First reduction gear of a small car servo: the motor drives it, and it drives the next gear. It turns freely on a fixed 2 mm hardened pin, in grease.

Heights from the face it rests on:
- Motor pinion: brass, 12 teeth, module 0.3, 20°, profile shift +0.4. Axis 9.6 mm away, teeth from -0.3 to 1.5.
- Driven wheel: nylon, 51 teeth, module 0.3, shift -0.3. Same axis as the motor, teeth from 1.6 to 3.3.
- Another gear turns on the same pin above; 3.75 mm of height is free.
- The room has radius 8.2 mm up to height 1.4. A 6 mm shaft stands 11.2 mm away.
- About 2,650 rpm in use. At stall 14 mN m passes through, for good a third of that.
- The drive reverses all the time, so play counts.
- Quantity: 100,000 a year.

The centre distances settle the teeth: 9.6 mm at module 0.3 is 64 teeth a pair, so 52 for the wheel and 13 for the pinion. At stall the pinion carries 14 / 1.95 = 7.2 N. Acetal takes that, and it runs well on a steel pin at 2,650 rpm. Both sets of teeth and the bore are moulded in one half of the tool, so they run true to each other.

The wheel is 1.2 mm thick and shifted by -0.4. That makes it 15.96 mm across, which leaves 0.2 mm to the 6 mm shaft. The pinion is shifted by +0.4 for thicker roots. With the driven wheel at only -0.3 the teeth reach 0.03 mm deeper, so the pinion's roots are cut 0.04 mm deeper.

The bore is 2.04 mm and runs the full 3.6 mm, against tilting. The gate sits in a pocket 0.4 mm deep in the underside, where its vestige cannot rub.

CAD program (CadQuery, mm):

```python
"""Gear 1."""

import math
import cadquery as cq

STEP_R = 0.2
LEAD_IN = 0.2
SHIFT, PRESSURE_ANGLE, ROOT_FILLET = 0.4, 20, 0.35  # the fillet is a share of the module
WHEEL_1 = (0.3, 52, -SHIFT, 0.02)
PINION_1 = (0.3, 13, SHIFT, 0.01)
ROOT_RELIEF = 0.04  # the second mesh reaches deeper than the others, so its two moulded gears have deeper roots
WHEEL_1_H = 1.2
GEAR_1_H = 3.6
GATE_POCKET = (2, 0.4, 10)  # diameter, depth, draft: the gates' vestiges lie sunk in the undersides of the plastic wheels
GEAR_1_GATES = (3.2, 1, 180)
CENTRE_PIN = (2, 14)
PLASTIC_GEAR_PLAY = 0.04


def tip_d(gear):
    module, count, shift, _ = gear
    return module * (count + 2 + 2 * shift)


def teeth(z, gear, deeper=0):
    """An involute spur gear with rounded roots, and one tooth on +x."""
    module, count, shift, thinning = gear
    alpha = math.radians(PRESSURE_ANGLE)
    pitch_r, tip_r = module * count / 2, tip_d(gear) / 2
    base_r, root_r = pitch_r * math.cos(alpha), tip_r - 2.25 * module - deeper
    involute = lambda a: math.tan(a) - a
    at_pitch = (module * (math.pi / 2 + 2 * shift * math.tan(alpha)) - thinning) / (2 * pitch_r)
    half = lambda r: at_pitch + involute(alpha) - involute(math.acos(min(base_r / r, 1)))
    fillet_r = ROOT_FILLET * module
    fillet_angle = math.asin(fillet_r / (root_r + fillet_r))
    neck_r = (root_r + fillet_r) * math.cos(fillet_angle)
    foot_r = base_r if base_r > neck_r + 0.1 * module else neck_r
    toe = half(foot_r) + fillet_angle
    middle_r = (foot_r + tip_r) / 2
    step = 2 * math.pi / count

    # the middle of the root fillet's arc, as radius and angle
    bisector = 3 * math.pi / 4 + fillet_angle / 2
    along = root_r + fillet_r + fillet_r * math.cos(bisector)
    across = fillet_r * math.sin(bisector)
    bend_r, bend = math.hypot(along, across), toe - math.atan2(across, along)

    polar = lambda r, a: (r * math.cos(a), r * math.sin(a))
    outline = cq.Workplane("XY", origin=(0, 0, z)).moveTo(*polar(root_r, -toe))
    for k in range(count):
        turn = k * step
        outline = outline.threePointArc(polar(bend_r, turn - bend), polar(neck_r, turn - half(foot_r)))
        if foot_r > neck_r:
            outline = outline.lineTo(*polar(foot_r, turn - half(foot_r)))
        outline = (
            outline.threePointArc(polar(middle_r, turn - half(middle_r)), polar(tip_r, turn - half(tip_r)))
            .threePointArc(polar(tip_r, turn), polar(tip_r, turn + half(tip_r)))
            .threePointArc(polar(middle_r, turn + half(middle_r)), polar(foot_r, turn + half(foot_r)))
        )
        if foot_r > neck_r:
            outline = outline.lineTo(*polar(neck_r, turn + half(foot_r)))
        outline = (
            outline.threePointArc(polar(bend_r, turn + bend), polar(root_r, turn + toe))
            .threePointArc(polar(root_r, turn + step / 2), polar(root_r, turn + step - toe))
        )
    return outline.close()


def bore(mouth, end, d, lead=LEAD_IN):
    """A hole from height mouth to height end, with a lead-in at its mouth."""
    way = math.copysign(1, end - mouth)
    return (
        cq.Workplane("XZ")
        .polyline([(0, mouth), (d / 2 + lead, mouth), (d / 2, mouth + way * lead), (d / 2, end), (0, end)])
        .close()
        .revolve(360, (0, 0, 0), (0, 1, 0))
    )


def gate_pockets(radius, count, first):
    """A ring of pockets in the underside of a moulded wheel."""
    d, depth, draft = GATE_POCKET
    return (
        cq.Workplane("XY")
        .polarArray(radius, first, 360, count)
        .circle(d / 2)
        .extrude(depth, taper=draft)
        .faces(">Z")
        .edges()
        .fillet(STEP_R)
    )


wheel = teeth(0, WHEEL_1).extrude(WHEEL_1_H)
pinion = teeth(WHEEL_1_H, PINION_1, deeper=ROOT_RELIEF).extrude(GEAR_1_H - WHEEL_1_H)

result = (
    wheel.union(pinion)
    .cut(bore(0, GEAR_1_H, CENTRE_PIN[0] + PLASTIC_GEAR_PLAY))
    .cut(gate_pockets(*GEAR_1_GATES))
)
```
